Closing the motor side of a reducer's output, this plate seats on three post ends, and depths run down from that plane. The posts are rounded triangles with 10 mm corner radii, centred at radius 42 mm and at radius 56 mm, 16.5° to either side; midway between them, on a 93.75 mm circle, sit three 47 × 12 mm taper bearing cups with their backs at 13.25 mm, a 1.5 mm shim and a 1.75 mm circlip behind each. It also carries a 150 mm bore bearing ring whose back lies at 15.1 mm, with a 1 mm spacer behind it, under 30 kN of preload plus 10.8 kN of thrust, and 15.7 kN sideways from tilt. The cups bring 1,348 Nm at start, a 38 mm hub enters the centre from below, a fixed plate begins at 21.5 mm, and 3,000 are made a year.

Bearing seats and a clamping lip fill most of the 21.5 mm available, so the plate is 21 mm thick. It is sand cast in ductile iron, turned and drilled.

A 160 mm lip, 4.9 mm thick, backs the spacer. Preload and thrust shear it at 41 kN / (π × 149 × 4.9) = 18 MPa, before tilt adds to one side.

Six M10 screws go into the outer corners of the posts, with their heads sunk in 11 mm counterbores, 1 mm below the face. They clamp by friction, and three 10 mm pins at the inner corners locate the plate and share the torque. One pin is 3 mm further out, so the plate cannot go on in a wrong position.

The cup bores run right through, so cups, shims and circlips can be fitted from outside after the plate is on. At the circlip grooves only 2.1 mm is left to the 40 mm central bore. The seats are finished with the plate screwed to its posts.

The part in build123d (millimetres):

```python
"""Retaining flange. The post ends lie at z = 21.5 and the fixed plate begins at z = 0, so a depth below the post ends is 21.5 - z."""

import math
from build123d import *

MODULE = 1.25
GEAR_TEETH = 50
PINION_TEETH = 25
CRANKS = 3
CRANK_R = MODULE * (GEAR_TEETH + PINION_TEETH) / 2
MID_Z = 37.5  # between the discs
DISC_W, DISC_GAP = 10, 2  # a raised ring on each disc bridges half of the gap
DISC_PLAY = 0.1  # between each disc and its main bearing
LAND_HALF = DISC_GAP / 2 + DISC_W + DISC_PLAY  # half the width of the pin ring
PLATE_HALF = 16  # half the room between carrier and retaining flange
EDGE, LEAD = 0.5, 1  # broken edges, lead-in chamfers
RELIEF_W, RELIEF_DEEP = 1.2, 0.4  # grinding reliefs
PRESS = 0.02  # interference of a bearing ring on its ground seat
MAIN_BORE = 150
MAIN_W = 20
MAIN_HALF = LAND_HALF + MAIN_W
INNER_SEAT_D = MAIN_BORE + PRESS
TAPER_OD = 47
TAPER_T = 15.25
CUP_SEAT_D = TAPER_OD - PRESS  # N6: a cup moves under about 2 kN
ECCENTRIC_W = 12
BORE_CLIP_T, BORE_CLIP_GROOVE_D, BORE_CLIP_SLOT = 1.75, 49.5, 1.85
CENTRE_BORE = 40
MOUTH = 0.4  # countersink of tapped and reamed holes
POST_Z = MID_Z - PLATE_HALF  # the posts' ends, on which the retaining flange seats
POST_ANGLE = 180 / CRANKS  # the posts stand midway between the cranks
POST_INNER_R = 42
POST_OUTER_R = 56
POST_SPREAD = 16.5
DOWEL_HOLE = 10
DOWEL_OFFSET = 3  # one pin stands further out, so that the halves go together only as they were bored
RETAINER_Z = 0.5
SCREW_HOLE, COUNTERBORE_D, COUNTERBORE_DEEP = 11, 18, 11
LIP_D = 160  # short and thick: it bears the main bearings' thrust
SHIM_T = 1
WASHER_T = 2
CUP_SHIM_T = 1.5
CONE_HALF = ECCENTRIC_W + WASHER_T
CUP_HALF = CONE_HALF + TAPER_T
LOWER_GROOVE_Z = MID_Z - CUP_HALF - CUP_SHIM_T - BORE_CLIP_T


def polar(radius, angle):
    return radius * math.cos(math.radians(angle)), radius * math.sin(math.radians(angle))


def ring_of(radius, count, start=0):
    return [polar(radius, start + 360 * k / count) for k in range(count)]


CRANK_PLACES = ring_of(CRANK_R, CRANKS)
SCREW_PLACES = [p for side in (-1, 1) for p in ring_of(POST_OUTER_R, CRANKS, POST_ANGLE + side * POST_SPREAD)]
DOWEL_PLACES = [polar(POST_INNER_R + out, POST_ANGLE + 360 * k / CRANKS) for k, out in enumerate((0, DOWEL_OFFSET, 0))]


def at_height(places, z):
    return [(x, y, z) for x, y in places]


def from_below(places, z):
    return [Pos(x, y, z) * Rot(180, 0, 0) for x, y in places]


def turned(*corners):
    """A body of revolution about z, from the (radius, height) corners of its half section."""
    with BuildPart() as body:
        with BuildSketch(Plane.XZ):
            Polygon(*corners, align=None)
        revolve(axis=Axis.Z)
    return body.part


def through_hole(d, length, edge=MOUTH):
    """The room of a hole that is countersunk at both ends; it runs up from z = 0."""
    return turned((0, 0), (d / 2 + edge, 0), (d / 2, edge), (d / 2, length - edge), (d / 2 + edge, length), (0, length))


def crank_seat(length, wall):
    """The room of a cup's bore; it runs up from the plate's inner face at z = 0, and its circlip groove ends at wall."""
    groove = wall - BORE_CLIP_SLOT
    r, deep = CUP_SEAT_D / 2, BORE_CLIP_GROOVE_D / 2
    return turned((0, 0), (r + EDGE, 0), (r, EDGE), (r, groove), (deep, groove), (deep, groove + BORE_CLIP_SLOT), (r, groove + BORE_CLIP_SLOT),
                  (r, length - EDGE), (r + EDGE, length), (0, length))


top, shoulder = POST_Z, MID_Z - MAIN_HALF - SHIM_T
bore, seat, lip = CENTRE_BORE / 2, INNER_SEAT_D / 2, LIP_D / 2
plate = turned((bore + EDGE, RETAINER_Z), (lip - EDGE, RETAINER_Z), (lip, RETAINER_Z + EDGE), (lip, shoulder), (seat - RELIEF_DEEP, shoulder),
               (seat - RELIEF_DEEP, shoulder + RELIEF_W), (seat, shoulder + RELIEF_W), (seat, top - LEAD), (seat - LEAD, top),
               (bore + EDGE, top), (bore, top - EDGE), (bore, RETAINER_Z + EDGE))
cup_seat, dowel_hole = crank_seat(top - RETAINER_Z, top - LOWER_GROOVE_Z), through_hole(DOWEL_HOLE, top - RETAINER_Z)
with BuildPart() as flange:
    add(plate)
    with Locations(*from_below(CRANK_PLACES, top)):
        add(cup_seat, mode=Mode.SUBTRACT)
    with Locations(*from_below(SCREW_PLACES, RETAINER_Z)):
        CounterBoreHole(SCREW_HOLE / 2, COUNTERBORE_D / 2, COUNTERBORE_DEEP)
    with Locations(*at_height(DOWEL_PLACES, RETAINER_Z)):
        add(dowel_hole, mode=Mode.SUBTRACT)

result = flange.part
```
